Three spacers hold apart the side plates of a narrow arm that carries a robot's mains lead. The plates' inner faces are to be 42 mm apart.

M6 screws come from outside at both ends, through 3 mm of plate and at two of the places a further 1.9 mm of lid. The screws are 12 mm long. The lead runs past, and at the tightest place its surface is 7 mm from the spacer's axis. The spacer at the arm's tip also carries the site cable's wire-mesh grip, which can be tugged with 200 N.

Outdoor use, 900 a year.

A round bar with a thread in each end is all this needs, so it is sawn from 10 mm S355 bar at 42 mm, drilled, tapped and then zinc-plated, as bare steel would rust outdoors. The sawn length sets the plates' distance.

The diameter lies between two limits. The lead allows a radius of 7 mm, and 5 mm leaves it 2 mm of room. An M6 thread needs some wall round it, and 10 mm leaves 2 mm.

The 200 N tug in the middle gives 200 x 42 / 4 = 2,100 N mm, and with the 5 mm bore that is 23 MPa, so the tip's spacer needs no special version.

One 5 mm hole goes right through as the core for both threads, which saves drilling from two ends. Each thread is 14 mm deep, and the screws reach in 9 mm at most, so they clamp the plates before they bottom.

The model, in build123d:

```python
"""Arm spacer."""

from functools import cache
from build123d import *

CABLE_ARM_HALF = 21


def spot(point, normal):
    """The place of a screw or fitting: on that point, its z axis pointing out of the work."""
    return Plane(point, z_dir=normal).location


ARM_SPACER_D = 10
ARM_SPACER_THREAD = 14


@cache
def make_arm_spacer():
    with BuildPart() as part:
        Cylinder(ARM_SPACER_D / 2, 2 * CABLE_ARM_HALF)
        Hole(5 / 2)
        with Locations(*[spot((0, 0, s * CABLE_ARM_HALF), (0, 0, s)) for s in (-1, 1)]):
            Hole(6 / 2, ARM_SPACER_THREAD)
    return part.part


result = make_arm_spacer()
```
